Four of these hubs carry the 110 mm rubber-tyred wheels of a sewer robot, 800 a year, in grit and sewage. Distances run outward from the robot's middle plane: a 12 mm axle end from a 15 mm shoulder at 61 to its tip at 72, with a 4 × 4 × 10 mm key standing 1.5 mm proud and an M5 end screw under an 18 mm washer; a bearing boss, 36 mm across, ending at 59.5; and a tyre from 53.5 to 71.5, moulded on at 92 mm diameter. A larger wheel can be added outside over a 36 mm spacer with three M5 screws on a 27.5 mm circle; peak torque is 5 N m, and in a 200 mm pipe, whose axis then lies 17 mm above the axle, the tyre runs on its outer shoulder.

The tyre must straddle the bearing boss, so the hub is a dish: its rim reaches in to 53.5 while its centre starts at the axle's shoulder, at 61. I turn it from 6061, mill the dish and windows, and broach the keyway.

The key carries 5,000 / 6 = 830 N on 6 × 1.5 mm of straight flank, 93 MPa, which 6061 stands.

A 38 mm centre boss takes the three M5 threads over 11.5 mm. A recess of 36 mm, 1.5 mm deep, centres the spacer. The web is 7 mm thick, with six 20 mm windows to save weight.

An outer flange backs the tyre. It is only 94 mm across, 1 mm over the rim, because the pipe wall rises close beside it: in the 200 mm bore its corner clears by 2.5 mm before the tyre squashes.

The model, in FreeCAD:

```python
"""Inner hub."""

import math
import FreeCAD as App
import Part
from FreeCAD import Vector

LEAD = 0.4  # lead-in of bores and spigots
INNER_RIM = 92
INNER_FLANGE = 94
TYRE_X0, TYRE_X1, FLANGE_X = 53.5, 71.5, 74  # sides of the tyre, outer face of the flange
RIM_WALL = 3.5
HUB_X0 = 61
DISH_X = 67
WINDOWS, WINDOW_D, WINDOW_PCD = 6, 20, 62  # lightening holes
BOSS_D = 38
SPACER_D = 36
SPACER_PCD = 27.5
REGISTER = 1.5
SPACER_SCREWS = [(SPACER_PCD / 2 * math.cos(math.radians(a)), SPACER_PCD / 2 * math.sin(math.radians(a))) for a in (30, 150, 270)]
HUB_SEAT = FLANGE_X - REGISTER
AXLE_END_D = 12
KEY_W = 4
HUB_KEY_DEEP = 1.8


def drilled(d, deep, x, y, z):
    """A plain hole down from a point."""
    return Part.makeCylinder(d / 2, deep, Vector(x, y, z - deep))


def half_section(*corners):
    """The section of a round piece in the XZ plane, from corners (diameter, z); a third number chamfers the corner."""
    points = [Vector(c[0] / 2, 0, c[1]) for c in corners]
    outline = []
    for i, c in enumerate(corners):
        p = points[i]
        if len(c) == 3:
            for neighbour in (points[i - 1], points[(i + 1) % len(points)]):
                outline.append(p + (neighbour - p).normalize() * c[2])
        else:
            outline.append(p)
    return Part.Face(Part.makePolygon(outline + [outline[0]]))


def keyway(z0, z1):
    """DIN 6885 hub keyway, on +x."""
    return Part.makeBox(AXLE_END_D / 2 + HUB_KEY_DEEP, KEY_W, z1 - z0, Vector(0, -KEY_W / 2, z0))


def hub_section(rim, flange):
    """A hub that sits on the axle, with a register in its outer face."""
    inside = rim - 2 * RIM_WALL
    return half_section((AXLE_END_D, HUB_X0, 0.3), (inside, HUB_X0), (inside, TYRE_X0, 0.5), (rim, TYRE_X0), (rim, TYRE_X1), (flange, TYRE_X1), (flange, FLANGE_X, 0.5),
                        (SPACER_D, FLANGE_X, LEAD), (SPACER_D, HUB_SEAT), (AXLE_END_D, HUB_SEAT))


hub = hub_section(INNER_RIM, INNER_FLANGE).revolve(Vector(0, 0, 0), Vector(0, 0, 1), 360)

dish = drilled(INNER_RIM - 2 * RIM_WALL, DISH_X - HUB_X0, 0, 0, DISH_X)
boss = drilled(BOSS_D, DISH_X - HUB_X0, 0, 0, DISH_X)
hub = hub.cut(dish.cut(boss))
hub = hub.cut(keyway(HUB_X0, HUB_SEAT))

for i in range(WINDOWS):
    a = 2 * math.pi * i / WINDOWS
    hub = hub.cut(drilled(WINDOW_D, FLANGE_X - DISH_X, WINDOW_PCD / 2 * math.cos(a), WINDOW_PCD / 2 * math.sin(a), FLANGE_X))
for x, y in SPACER_SCREWS:
    hub = hub.cut(drilled(5, HUB_SEAT - HUB_X0, x, y, HUB_SEAT))

result = hub
Part.show(result)
```
